The drone's two spray pumps hang in a sheet cradle under the tank, one toward each side. Crop stalks brush past there on landing. Each side needs a screen over the suction fittings' space and the front half of the pump's end. The rear half stays open to the air. That makes 600 a year.

Datum: the pump's axis where it meets the cradle's outer side face, x toward the tail. The pump is 52 mm across and ends 8 mm inside that face. The cradle's side is a flat strip from 9 to 27 mm above the axis, with two 4.2 mm rivet holes 17 mm above it, at x = -98 and -28. Higher up, the tank's flank comes within about 1 mm of the same plane. Seen from the side, the suction fittings reach from x = -136 to x = 9; the tank's elbows hang down to 25 mm below the axis, the pump's to 43 mm.

It gets mud, pesticide and the odd knock, but carries nothing.

With the tank only 1 mm behind, the screen has to be flat, so it is a laser-cut plate without bends. Sheet of 5052-H32, 2 mm thick, takes a knock without flapping, and powder coating keeps the chemicals off.

The outline is a teardrop with a toe, about 180 mm long and 110 mm high. The narrow end points forward and the deep end lies over the front half of the pump. A plain teardrop of 158 mm by 97 mm would end too high: the tank's elbows would show about 10 mm below it, the body of the pump's elbow would be wholly bare, and so would a wedge of the pump's front half, up to 9 mm wide. So the lower edge runs deeper, and the plate has a toe under the pump, with 8 mm radii on its two corners and 3 mm in the notch above it. The toe screens the pump's elbow to its rear edge, and above it the plate ends at the pump's axis, so the rear half of the pump's end stays open. The notch opens upward and back, so stalks slide out of it on landing. Its main corners have 30 mm radii, so stalks slide along the edge and find no corner to catch on.

Two 4.2 mm holes match the cradle's and take 4 mm rivets. They are 70 mm apart, which stops the plate from turning. The plate has no front or back, so the same blank serves both sides of the drone.

The part in CadQuery (millimetres):

```python
"""Pump shield. The teardrop plate beside each pump. Drawn flat: x runs toward the tail and y up; the pump's axis lies at x = 78, y = 266."""

import cadquery as cq

CRADLE_SHEET = 2
CHEEK_RIVETS = [(-20, 283), (50, 283)]


def toward_toe(edge):
    return edge.Center().x - edge.Center().y


outline = [(-88, 297), (-40, 225), (96, 212), (96, 240), (78, 240), (78, 285), (50, 336), (-5, 299)]

part = cq.Workplane("XY").polyline(outline).close().extrude(CRADLE_SHEET)
part = part.edges("|Z").sort(toward_toe)[1:5].fillet(30)
part = part.edges("|Z").sort(toward_toe)[-3].fillet(3)  # the notch over the toe
part = part.edges("|Z").sort(toward_toe)[-2:].fillet(8)  # the toe, which screens the pump's elbow
part = part.edges("|Z").edges("<X").fillet(5)
part = part.faces(">Z").workplane(origin=(0, 0, 0)).pushPoints(CHEEK_RIVETS).hole(2 * 2.1)

result = part
```
